Design the housing that brings coolant to a finned copper base and takes it away: water-glycol, 1 l/min, 5 bar, 65 °C, no wetted aluminium, zinc or plain steel. 20,000 a year.

Datum: centre of the copper's top face.
- Fins: 56 x 52 mm, 2 mm high, under a rubber cap 61.2 x 52 mm. The cap's bead needs a roof at z = 3.8 round a 56 x 33 mm supply header, its pips one at z = 5.5. Return leaves round the cap.
- Seal: O-ring 80 x 2.
- Sockets at x = ±51.6, axes at z = 4.2, supply y = 8.25, return y = -8.25: 10 mm mouth, 8 mm bore, two upright 1.6 mm pins 8 mm apart. The copper is recessed 1.9 mm there.
- A steel plate backs it at z = 8.3, with a 3.2 mm locating hole at (-40.5, -34). Over each socket it has a 9 mm wide notch, from x = ±41.1 out to its end.
- 4.2 mm standoffs, 640 N each: (±11, ±36.5), (±21, ±36.5), (-34.7, ±37), (30.5, ±37), (±44.5, 0), (±44.5, ±16.5).
- Keep clear: 13 mm springs at (0, ±42.3), (±51.7, ±25).

Four sockets, their ducts and two chambers in one piece call for injection moulding. PPS with 40% glass stands hot glycol and carries the clamping force.

The tool parts at z = 4.2, through the port axes, and a slide at each end forms two sockets with their ducts. The supply ducts rise over the return gallery on a floor about 0.8 mm thick and open into the header; the return ducts open into the gallery. That gallery has one level roof, so air can leave.

The O-ring's groove is 2.6 mm wide and 1.5 mm deep. It squeezes the cord 25%, and its inner wall stretches the ring 2%.

Pockets and shallow corings thin the flanks and roof, which limits sink and warp. The sides are notched round the middle springs. A tapered peg finds the steel plate's hole, and a bar in the mark over each supply port tells it from the return.

CAD program (FreeCAD, mm):

```python
"""Manifold. Housing over the fins, with a supply and a return port at each end."""

import FreeCAD as App
import Part
from FreeCAD import Vector
from math import asin, atan2, cos, degrees, radians, sin, sqrt, tan

STUD_X, STUD_Y, MID_STUD_Y = 51.7, 25, 42.3
STUDS = [(0, -MID_STUD_Y), (0, MID_STUD_Y), (-STUD_X, -STUD_Y), (STUD_X, STUD_Y), (-STUD_X, STUD_Y), (STUD_X, -STUD_Y)]
BODY_L, BODY_W, BODY_H, BODY_R = 87.4, 80.4, 8.3, 1.9
PLATE_T = 3.04
LOBE_X, LOBE_Y, SPRING_NOTCH_R = 47.7, 20, 7.3
PEG, PEG_D, PEG_HOLE = (-40.5, -34), 2.8, 3.2
ROW_Y, KEY_Y, END_X = 36.5, 37, 44.5
PORT_PITCH = 16.5
SCREWS = ([(x, s * ROW_Y) for s in (-1, 1) for x in (-21, -11, 11, 21)]
          + [(x, s * KEY_Y) for s in (-1, 1) for x in (-34.7, 30.5)]
          + [(s * END_X, k * PORT_PITCH) for s in (-1, 1) for k in (-1, 0, 1)])
PARTING = 4.2  # the height of the ports' axes and of the pockets' floors
DRAFT, ROOT_R = 1, 0.4
SIDE_POCKETS = [(-15.3, 15.3), (16.8, 25.2), (26.7, 39)]
END_POCKET_Y, POCKET_R, NOTCH_WALL = (29.8, 37.4), 1, 1.7
CORINGS_Y, CORING_X = [(-28, -13.5), (-3, 3), (13.5, 28)], 41.2
ROOF_CORINGS_X, ROOF_CORING_Y = [(1, 9), (11, 19), (21, 28)], (18.5, 29.8)  # shallow ones over the gallery
END_ROOF_CORING_X = (30, 40)
RELIEF_Y, RELIEF_DEEP, RELIEF_H, RELIEF_R = (23, 33.4), 2.5, 1.8, 0.8
STANDOFF_HOLE = 4.6
ROOM_L, ROOM_W, ROOM_H, ROOM_R, ROOM_WALL = 70, 59.6, 3.8, 5, 2  # one level roof, so that air leaves by the return ducts
HEADER_L, HEADER_W, HEADER_H, HEADER_R = 56, 33, 5.5, 2
SUPPLY_DUCT = [(42.7, 7.7, 2.6, 7.25), (36, 7.58, 4.6, 7.19), (24, 7.37, 4.71, 7.08)]
RETURN_DUCT = [SUPPLY_DUCT[0], (31.5, 7.5, 2.7, 7.15)]
DUCT_R = 0.5
PORT_Y, PORT_X = PORT_PITCH / 2, 51.6
BLOCK_W, BLOCK_T, BLOCK_TOP, BLOCK_FOOT = 12, 3.4, 10.4, -1.7
WEB_X, WEB_T = 50.5, 1
BARREL_D, BARREL_X, NECK_D, NECK_X = 10.8, 43.5, 9.8, 41.7
MOUTH_D, BORE_D, BORE_LEAD = 10, 8, 0.5
BORE_X = SUPPLY_DUCT[0][0]  # the bore's floor
PIN_D, PIN_PITCH, PIN_SINK = 1.6, 8, 2.6
MARK_DEPTH, MARK_BAR = 0.4, 0.8
KEYWAY_W, KEYWAY_L = 1.4, 2.8  # open underneath, where its floor would be too thin to fill
GROOVE_W = 2.6
GROOVE_DEPTH = 1.5
GROOVE_LIP = 1

# An outline is a list of its corners, counterclockwise: centre x and y, radius, start angle and sweep.
# A hollow corner has a negative sweep, a sharp one no radius.


def panel(xs, ys, radius=0):
    """A rectangle between two x and two y, with round corners."""
    x0, x1 = min(xs) + radius, max(xs) - radius
    y0, y1 = min(ys) + radius, max(ys) - radius
    return [(x1, y1, radius, 0, 90), (x0, y1, radius, 90, 90), (x0, y0, radius, 180, 90), (x1, y0, radius, 270, 90)]


def quartered(xs, ys, radius=0):
    """A panel and its mirror images about both axes."""
    x, y = sum(xs) / 2, sum(ys) / 2
    dx, dy = abs(xs[1] - xs[0]) / 2, abs(ys[1] - ys[0]) / 2
    centres = sorted({(s * x, k * y) for s in (-1, 1) for k in (-1, 1)})
    return [panel((cx - dx, cx + dx), (cy - dy, cy + dy), radius) for cx, cy in centres]


def turns(corners, z=0, inset=0):
    """The start, middle and end of each corner at height z, with the outline drawn in by so much."""
    points = []
    for x, y, radius, start, sweep in corners:
        angles = [radians(start + sweep * part) for part in (0, 0.5, 1)]
        if radius:
            r = radius - inset if sweep > 0 else radius + inset
            points.append([Vector(x + r * cos(a), y + r * sin(a), z) for a in angles])
        else:
            a, _, b = angles
            points.append([Vector(x - inset * (cos(a) + cos(b)), y - inset * (sin(a) + sin(b)), z)] * 3)
    return points


def loop(points):
    """The closed wire through these turns."""
    edges = []
    for (start, middle, end), following in zip(points, points[1:] + points[:1]):
        if not start.isEqual(end, 1e-6):
            edges.append(Part.Arc(start, middle, end).toShape())
        if not end.isEqual(following[0], 1e-6):
            edges.append(Part.makeLine(end, following[0]))
    return Part.Wire(edges)


def drafted(outlines, z0, z1):
    """Prisms on these outlines from z0 to z1, narrowing toward z1."""
    inset = abs(z1 - z0) * tan(radians(DRAFT))
    prisms = []
    for corners in outlines:
        foot, head = turns(corners, z0), turns(corners, z1, inset)
        faces = [Part.Face(loop(foot)), Part.Face(loop(head))]
        for i, (x, y, radius, _, sweep) in enumerate(corners):
            if radius:
                slant = Part.makeLine(foot[i][0], head[i][0])
                faces.append(slant.revolve(Vector(x, y, 0), Vector(0, 0, sweep), abs(sweep)))
            a, b = foot[i - 1][2], foot[i][0]
            if not a.isEqual(b, 1e-6):
                faces.append(Part.Face(Part.makePolygon([a, b, head[i][0], head[i - 1][2], a])))
        prisms.append(Part.makeSolid(Part.makeShell(faces)))
    return prisms


def rounded(solids, z, radius):
    """These solids with their edges at height z rounded."""
    return [
        solid.makeFillet(radius, [e for e in solid.Edges if all(abs(v.Z - z) < 1e-4 for v in e.Vertexes)])
        for solid in solids
    ]


def seal_line(grow=0):
    """The inner wall of the perimeter seal's groove as a slab, grown by so much all round."""
    out = GROOVE_LIP + grow
    x, y = ROOM_L / 2 + out, ROOM_W / 2 + out
    return Part.Face(loop(turns(panel((-x, x), (-y, y), ROOM_R + out)))).extrude(Vector(0, 0, GROOVE_DEPTH))


def body_outline():
    """The outline that manifold and top plate share."""
    x, y = BODY_L / 2 - BODY_R, BODY_W / 2 - BODY_R
    # the round lips of the spring notches
    lip_x = sqrt((SPRING_NOTCH_R + BODY_R) ** 2 - (MID_STUD_Y - y) ** 2)
    lean = degrees(atan2(MID_STUD_Y - y, lip_x))
    half = [
        (LOBE_X - BODY_R, LOBE_Y - BODY_R, BODY_R, 0, 90),
        (BODY_L / 2 + BODY_R, LOBE_Y + BODY_R, BODY_R, 270, -90),
        (x, y, BODY_R, 0, 90),
        (lip_x, y, BODY_R, 90, 90 - lean),
        (0, MID_STUD_Y, SPRING_NOTCH_R, -lean, 2 * lean - 180),
        (-lip_x, y, BODY_R, lean, 90 - lean),
        (-x, y, BODY_R, 90, 90),
        (-BODY_L / 2 - BODY_R, LOBE_Y + BODY_R, BODY_R, 0, -90),
        (BODY_R - LOBE_X, LOBE_Y - BODY_R, BODY_R, 90, 90),
    ]
    return half + [(-cx, -cy, r, start + 180, sweep) for cx, cy, r, start, sweep in half]


def coolant_rooms():
    """What the core forms in the manifold: the return gallery round the fins, and the supply header over them."""
    rooms = []
    for length, width, radius, floor, roof in ((ROOM_L, ROOM_W, ROOM_R, 0, ROOM_H), (HEADER_L, HEADER_W, HEADER_R, ROOM_H, HEADER_H)):
        room = drafted([panel((-length / 2, length / 2), (-width / 2, width / 2), radius)], floor, roof)
        rooms += rounded(room, roof, ROOT_R)
    return rooms


def duct_outline(y, d, floor, roof):
    """A circle about a port's axis, cut off at floor and roof, with round corners; its x and y are the part's y and z."""
    reach = d / 2 - DUCT_R
    low, high = floor + DUCT_R - PARTING, roof - DUCT_R - PARTING
    low_x, high_x = sqrt(reach ** 2 - low ** 2), sqrt(reach ** 2 - high ** 2)
    a, b = degrees(asin(low / reach)), degrees(asin(high / reach))
    return [
        (y + low_x, PARTING + low, DUCT_R, 270, 90 + a),
        (y, PARTING, d / 2, a, b - a),
        (y + high_x, PARTING + high, DUCT_R, b, 90 - b),
        (y - high_x, PARTING + high, DUCT_R, 90, 90 - b),
        (y, PARTING, d / 2, 180 - b, b - a),
        (y - low_x, PARTING + low, DUCT_R, 180 - a, 90 + a),
    ]


def port_bores(side):
    """What a slide forms at one end: two sockets and their ducts."""
    step = PORT_X - BLOCK_T + BORE_LEAD / 2
    slope = tan(radians(DRAFT / 2))
    bores = []
    for y, sections in ((PORT_Y, SUPPLY_DUCT), (-PORT_Y, RETURN_DUCT)):
        points = [Vector(side * x, y + r, PARTING) for x, r in (
            (PORT_X, 0), (PORT_X, MOUTH_D / 2), (step, MOUTH_D / 2 - BLOCK_T * slope), (step, BORE_D / 2 + BORE_LEAD),
            (step - 2 * BORE_LEAD, BORE_D / 2), (BORE_X, BORE_D / 2 - (step - BORE_X) * slope), (BORE_X, 0))]
        profile = Part.Face(Part.makePolygon(points + points[:1]))
        socket = profile.revolve(Vector(0, y, PARTING), Vector(1, 0, 0), 360)
        profiles = []
        for x, d, floor, roof in sections:
            section = loop(turns(duct_outline(y, d, floor, roof), side * x))
            profiles.append(section.rotated(Vector(0, 0, 0), Vector(1, 1, 1), 120))  # x to y, y to z, z to x
        duct = Part.makeLoft(profiles, True, True)
        bores += [socket, duct]
    return bores


back_x, back_y = ROOM_L / 2 + ROOM_WALL, ROOM_W / 2 + ROOM_WALL
web_y = (PORT_PITCH + BLOCK_W) / 2
outline = [body_outline(), panel((-WEB_X, WEB_X), (-web_y, web_y))]

pocket_outlines = [p for xs in SIDE_POCKETS for p in quartered(xs, (back_y, MID_STUD_Y), POCKET_R)]
pocket_outlines += quartered((back_x, BODY_L), END_POCKET_Y, POCKET_R)
pockets = drafted(pocket_outlines, BODY_H, PARTING)
pockets = pockets[0].multiFuse(pockets[1:]).removeSplitter()
notch_wall_r = SPRING_NOTCH_R + NOTCH_WALL
notch_walls = [
    Part.makeCone(notch_wall_r + (BODY_H - PARTING) * tan(radians(DRAFT)), notch_wall_r, BODY_H - PARTING, Vector(x, y, PARTING))
    for x, y in STUDS[:2]
]
pockets = pockets.cut(notch_walls).Solids

corings = [panel((s * back_x, s * CORING_X), ys, POCKET_R) for s in (-1, 1) for ys in CORINGS_Y]
roof_corings = [p for xs in ROOF_CORINGS_X for p in quartered(xs, ROOF_CORING_Y, POCKET_R)]
roof_corings += [panel([s * x for x in END_ROOF_CORING_X], ys, POCKET_R) for s in (-1, 1) for ys in CORINGS_Y]
relief = quartered((BODY_L / 2 - RELIEF_DEEP, BODY_L), RELIEF_Y, POCKET_R)
blocks = quartered((PORT_X - BLOCK_T, PORT_X), (PORT_Y - BLOCK_W / 2, PORT_Y + BLOCK_W / 2))
webs = [panel((s * (WEB_X - WEB_T), s * WEB_X), (-PORT_Y, PORT_Y)) for s in (-1, 1)]

halves = drafted(outline, PARTING, BODY_H) + drafted(outline, PARTING, 0)
manifold = halves[0].multiFuse(halves[1:]).removeSplitter()

roof_floor = ROOM_H + BODY_H - HEADER_H
for cuts, floor in (
    (pockets, PARTING),
    (drafted(corings, BODY_H, PARTING), PARTING),
    (drafted(roof_corings, BODY_H, roof_floor), roof_floor),
):
    manifold = manifold.cut(rounded(cuts, floor, ROOT_R))
manifold = manifold.cut(rounded(drafted(relief, 0, RELIEF_H), RELIEF_H, RELIEF_R))

ports = drafted(blocks, PARTING, BLOCK_TOP) + drafted(webs, PARTING, BLOCK_TOP) + drafted(blocks, PARTING, BLOCK_FOOT)
for d, x in ((BARREL_D, BARREL_X), (NECK_D, NECK_X)):
    for s in (-1, 1):
        for y in (-PORT_Y, PORT_Y):
            start = Vector(s * x, y, PARTING)
            barrel = Part.makeCylinder(d / 2, PORT_X - BLOCK_T / 2 - x, start, Vector(s, 0, 0))
            ports.append(barrel.rotated(start, Vector(1, 0, 0), 90))  # its seam lies inside the body
peg = Part.makeCone(PEG_HOLE / 2, PEG_D / 2, BODY_H + PLATE_T - PARTING, Vector(*PEG, PARTING))
manifold = manifold.multiFuse(ports + [peg]).removeSplitter()

manifold = manifold.cut(coolant_rooms()).cut(port_bores(-1)).cut(port_bores(1))
manifold = manifold.cut(seal_line(GROOVE_W).cut(seal_line()))

block_x = PORT_X - BLOCK_T / 2
pins = [(s * block_x, k * PORT_Y + j * PIN_PITCH / 2) for s in (-1, 1) for k in (-1, 1) for j in (-1, 1)]
holes = [Part.makeCylinder(STANDOFF_HOLE / 2, 2 * BLOCK_TOP, Vector(x, y, -BLOCK_TOP)) for x, y in SCREWS]
holes += [
    Part.makeCylinder(PIN_SINK / 2, MARK_DEPTH, Vector(s * block_x, k * PORT_Y, BLOCK_TOP - MARK_DEPTH))
    for s in (-1, 1) for k in (-1, 1)
]  # field for the flow mark
for x, y in pins:
    holes.append(Part.makeCylinder(PIN_D / 2, 2 * BLOCK_TOP, Vector(x, y, -BLOCK_TOP)))
    holes.append(Part.makeCone(0, PIN_SINK / 2, PIN_SINK / 2, Vector(x, y, BLOCK_TOP - PIN_SINK / 2)))
manifold = manifold.cut(holes)

# a bar across its field tells the supply from the return
bars = [
    Part.makeBox(PIN_SINK, MARK_BAR, MARK_DEPTH, Vector(x - PIN_SINK / 2, PORT_Y - MARK_BAR / 2, BLOCK_TOP - MARK_DEPTH))
    for x in (-block_x, block_x)
]
# keyway, outside the fitting's seal
keyways = [
    Part.makeBox(2 * KEYWAY_L, KEYWAY_W, -BLOCK_FOOT, Vector(s * PORT_X - KEYWAY_L, k * PORT_Y - KEYWAY_W / 2, BLOCK_FOOT))
    for s in (-1, 1) for k in (-1, 1)
]
manifold = manifold.multiFuse(bars).cut(keyways).removeSplitter()

result = manifold
Part.show(result)
```
